A roller bearing must be held on the end of a fixed pin; your part does that. The pin is 40 mm in diameter, with a collar behind the bearing. The bearing's inner ring is 38 mm wide, and its end face reaches out to 50 mm diameter. The pin stops 0.5 mm short of that face and has two M8 threads, 17 mm deep, 10 mm either side of its centre.

The bearing sits in a swinging eye whose 68 mm bore is open toward you. The eye's face stands 11 mm further out than the inner ring's. The eye must turn freely, and dirt should be kept from falling into its bore. Side forces are small: take 1 kN along the pin. Plant hall, dust and splashes, 400 a year.

The part must press on the inner ring only, deep inside the eye, and cover the bore outside it. That makes a stepped disc, turned from S235, since 1 kN asks nothing of the steel.

The nose is 50 mm across, the same as the ring's face, so it stays off the eye. It is 12 mm long. The ring lies 11 mm deep, which leaves 1 mm between the cover and the turning eye. As the pin ends short, the screws clamp the ring against the collar and not the nose against the pin.

The cover is 74 mm across and 6 mm thick, and overlaps the 68 mm bore by 3 mm all round. Two 9 mm holes take M8 screws. Through 18 mm of metal, a 30 mm screw still has 11.5 mm of thread in the pin. The part is painted, with its working faces masked.

The part in FreeCAD (millimetres):

```python
"""Keeper."""

import FreeCAD as App
import Part
from FreeCAD import Vector

CLEARANCE = {3: 3.4, 4: 4.5, 5: 5.5, 6: 6.6, 8: 9, 10: 11, 12: 13.5, 16: 17.5, 20: 22, 24: 26}
PIN_SHOULDER = 50
EYE_BEARING = (40, 68, 38, 37)
CYLINDER_EYE_T = 60
KEEPER_DISC = (74, 6)

edge = 1

KEEPER_NOSE = (CYLINDER_EYE_T - EYE_BEARING[2]) / 2 + 1  # clamps the inner ring on the pin's collar
KEEPER_END = KEEPER_NOSE + KEEPER_DISC[1]
KEEPER_SCREWS = [(0, y) for y in (-10, 10)]

# The nose, chamfered at its free end
nose = Part.makeCylinder(PIN_SHOULDER / 2, KEEPER_NOSE)
nose = nose.makeChamfer(edge, [e for e in nose.Edges if e.CenterOfMass.z < 0.01])

# The disc, chamfered on both rims
disc = Part.makeCylinder(KEEPER_DISC[0] / 2, KEEPER_DISC[1], Vector(0, 0, KEEPER_NOSE))
disc = disc.makeChamfer(edge, [e for e in disc.Edges if isinstance(e.Curve, Part.Circle)])

part = nose.fuse(disc).removeSplitter()

# Screws
holes = [Part.makeCylinder(CLEARANCE[8] / 2, KEEPER_END + 2, Vector(x, y, -1)) for x, y in KEEPER_SCREWS]

result = part.cut(holes)
Part.show(result)
```
